The underside of a vacuum cleaner's round fan housing, 92 mm across, needs a closure that also joins it to the handle. Heights are from the closure's visible lower edge: a rubber fan mount, 65.6 mm across with a 40 mm bore, sits at 4 mm; the impeller starts at 12 mm; the housing's four screw bosses, for 2.9 mm screws, end at 46 mm, with a 6 mm nose that reaches 1 mm lower, on a 75 mm circle, at 60, 120, 240 and 300 degrees; and below, a 50/40 mm ring of 5 mm foam stands on the bin's lid at -1.7 mm. The handle has a pocket 26.4 x 4.2 mm and an 8.2 mm hole, 56.5 mm in front of the fan's axis, and a 10 x 3 mm catch, with a 9 mm knob on its rear face, slides upright 41 mm behind it. Fingers must not reach the impeller, lithium cells are close by, and 200,000 are built yearly.

Foam 5 mm thick wants a gap of about 3.5, so the plate's underside lies at 1.8 mm. With the fan mount at 4 mm, the plate is 2.2 thick. A rim round it goes down to zero and shows as a ring.

It is moulded in PC-ABS V0, which puts itself out, as the cells are near. An open-and-shut mould makes it in one piece.

Air passes a 32 mm hole crossed by five bars, with slots of 4.2 mm that stop a finger. The bars stand 2 mm above the plate, inside the fan mount's bore. Three are 33.6 mm long; at that length the two outer ones would run 0.9 mm into the mount, so they are 28 mm long and clear it by 1.3 mm. A tongue 26 mm wide and an 8 mm post key it into the handle. Four hollow towers reach up to the housing's bosses, with the screws sunk inside; one is round and locates, the others are slotted for shrinkage. A slot of 10.3 x 3.3 mm in the plate, and a raised guide above it that is open behind for the knob, steer the catch.

CAD program (FreeCAD, mm):

```python
"""Bulkhead. Its rim is the red ring."""

from math import cos, radians, sin, tan

import FreeCAD as App
import Part
from FreeCAD import Vector

WALL = 2
DRAFT = 0.6
SCREW_SEAT = 3
SPREAD = 0.003
BODY_Y = 75
BODY_R = 46
RING_H = 4
POST_Y = 18.5
POST_D = 8
TONGUE_W = 26
POST_SPLIT = 46
BODY_SCREWS = [(37.5 * cos(radians(a)), 37.5 * sin(radians(a))) for a in (60, 120, 240, 300)]
CATCH_Y = 41
CATCH_TOP = 28
X, Y, Z = Vector(1, 0, 0), Vector(0, 1, 0), Vector(0, 0, 1)


def lean(length, draft=DRAFT):
    return abs(length) * tan(radians(draft))


def boss(at, way, d, length):
    """A round boss or hole, d across where it starts, that narrows along its way."""
    return Part.makeCone(d / 2, d / 2 - lean(length), length, Vector(*at), way)


def block(x, y, z, draft=DRAFT):
    """A box over three spans that narrows from the bottom to the top."""
    e = lean(z[1] - z[0], draft)
    # a wedge narrows along y, so it is made lying down and then stood up
    wedge = Part.makeWedge(
        x[0], z[0], -y[1], -y[1] + e, x[0] + e,
        x[1], z[1], -y[0], -y[0] - e, x[1] - e,
    )
    return wedge.rotated(Vector(0, 0, 0), X, 90)


def span(half, middle=0):
    return middle - half, middle + half


def screw_joints(points, way, fixed):
    """Place and slot of each screw on a parting, z toward the head. The fixed one is round and locates; the others are slotted toward it."""
    joints = []
    for point in points:
        off = Vector(*point) - Vector(*points[fixed])
        along = off if off.Length else Y
        turn = App.Rotation(along, way.cross(along), way, "ZXY")
        joints.append((App.Placement(Vector(*point), turn), round(2 * SPREAD * off.Length, 1)))
    return joints


def oblong(place, d, slot, z, draft=0):
    """Round, or drawn out along x by the slot; d wide where the span z starts, and wider toward its end."""

    def section(height, wide):
        r, s = wide / 2, slot / 2
        if not slot:
            return Part.Wire([Part.makeCircle(r, Vector(0, 0, height), Z)])
        a, b = Vector(-s, -r, height), Vector(s, -r, height)
        c, e = Vector(s, r, height), Vector(-s, r, height)
        return Part.Wire([
            Part.LineSegment(a, b).toShape(),
            Part.Arc(b, Vector(s + r, 0, height), c).toShape(),
            Part.LineSegment(c, e).toShape(),
            Part.Arc(e, Vector(-s - r, 0, height), a).toShape(),
        ])

    length = z[1] - z[0]
    start = section(z[0], d)
    if draft:
        solid = Part.makeLoft([start, section(z[1], d + 2 * lean(length, draft))], True, True)
    else:
        solid = Part.Face(start).extrude(Z * length)
    solid.Placement = place
    return solid


def screw_tower(body, joints, depth):
    """The head's side of a screwed joint."""
    for place, slot in joints:
        body = body.fuse(oblong(place, 8.6, slot, (0, depth), DRAFT))
    return body


def screw_well(body, joints, depth):
    """Nest for the boss's nose, clearance hole, and room for the head."""
    for d, z, draft in ((6.1, (0, 1), 0), (3.2, (1, SCREW_SEAT), 0), (6, (SCREW_SEAT, depth), DRAFT)):
        for place, slot in joints:
            body = body.cut(oblong(place, d, slot, z, draft))
    return body


BODY_JOINTS = screw_joints([(x, y, POST_SPLIT) for x, y in BODY_SCREWS], -Z, 3)

post = POST_Y - BODY_Y
profile = Part.makePolygon([
    Vector(r, 0, z)
    for r, z in (
        (16, 1.8), (BODY_R - WALL, 1.8), (BODY_R - WALL, 0),
        (BODY_R, 0), (BODY_R - 0.05, RING_H), (16, RING_H), (16, 1.8),
    )
])
body = Part.Face(profile).revolve(Vector(0, 0, 0), Z, 360)
for n in range(-2, 3):
    half = 14 if abs(n) == 2 else 16.8  # the outer bars are shorter, to clear the fan mount
    body = body.fuse(block(span(0.8, 5.8 * n), span(half), (1.8, RING_H + 2)))  # finger guard, with slots of 4.2
body = body.fuse(block(span(TONGUE_W / 2), (post - 5.5, 3 - BODY_R), (0, RING_H)))  # tongue and post for the handle
body = body.cut(Part.makeCylinder(BODY_R - WALL, 1.8))
body = body.fuse(boss((0, post, 0), Z, POST_D, RING_H + 3))
body = body.fuse(boss((0, post, 0), -Z, POST_D, 3))
body = body.cut(boss((0, post, -3), Z, 4, RING_H + 6))
body = body.fuse(block(span(7.2), (CATCH_Y - 3.7, CATCH_Y + 1.5), (RING_H, CATCH_TOP - 2)))  # guides the catch
body = body.cut(block(span(5.15), span(1.65, CATCH_Y), (0, CATCH_TOP), draft=-DRAFT))
body = screw_tower(body, BODY_JOINTS, POST_SPLIT - RING_H)
body = screw_well(body, BODY_JOINTS, POST_SPLIT)

result = body.removeSplitter()
Part.show(result)
```
